- A post that holds up one point of a car body part on a transport pallet.
- Datum: top face of the plate it stands on. A plastic pad, 60 mm across, sits on top, with its underside at 217 mm.
- One M8 countersunk screw comes up through the plate, and one comes down through the pad. Each reaches 15 mm past the joint, on the axis.
- The part weighs up to 300 kg on four points. If it rocks, two of them carry it: 1.5 kN on this post.
- If power fails, the vehicle skids to a stop at up to 1.5 m/s². That adds 225 N sideways at the pad's top, 232 mm up.
- Indoor use, with occasional knocks.
- Two per pallet; 200 a year.

The weight hardly matters: 1.5 kN on a 26 mm bar is under 3 N/mm². What sizes the post is its foot, since a single screw holds it. Braking tilts it with 225 N x 232 mm = 52 N m. About the foot's edge, 12.5 mm from the screw, that pulls 4.2 kN, which a tightened M8 holds easily. A bar much thinner would load the screw more and give the pad a smaller seat.

I take bright free-cutting bar at its drawn diameter, so only the ends need the lathe. They are faced to 217 mm, which sets the part's height, chamfered 0.5 mm, and tapped M8. The threads are 17 mm deep for screws that enter 15, so the screws clamp before they bottom. Zinc plating is enough indoors. Both ends are the same, so the post can't be fitted upside down.

CAD program (build123d, mm):

```python
"""Tall support."""

from build123d import *

PITCH = {3: 0.5, 4: 0.7, 5: 0.8, 6: 1, 8: 1.25, 10: 1.5}
TAP_DRILL = {3: 2.5, 4: 3.3, 5: 4.2, 6: 5, 8: 6.8, 10: 8.5}
LEAD_IN = 0.5
TALL_SUPPORT = (26, 217, 510)
SUPPORT_TAP = 17
LOW = (Align.CENTER, Align.CENTER, Align.MIN)
UP = (0, 0, 1)
DOWN = (0, 0, -1)
FRONT = (1, 0, 0)


def at(origin, z=UP, x=FRONT):
    return Plane(origin, x_dir=x, z_dir=z).location


def disc(diameter, z0, z1, mode=Mode.ADD, points=((0, 0),)):
    with Locations(*[(x, y, z0) for x, y in points]):
        Cylinder(diameter / 2, z1 - z0, align=LOW, mode=mode)


def blind_threads(points, z, thread, depth, way=UP):
    """Tapped holes, drilled four pitches deeper."""
    with Locations(*[at((x, y, z), way) for x, y in points]):
        Hole(thread / 2, depth)
        Hole(TAP_DRILL[thread] / 2, depth + 4 * PITCH[thread])


def support(diameter, height, _):
    with BuildPart() as post:
        disc(diameter, 0, height)
        chamfer(post.edges().filter_by(GeomType.CIRCLE), LEAD_IN)
        blind_threads([(0, 0)], height, 8, SUPPORT_TAP)
        blind_threads([(0, 0)], 0, 8, SUPPORT_TAP, DOWN)
    return post.part


result = support(*TALL_SUPPORT)
```
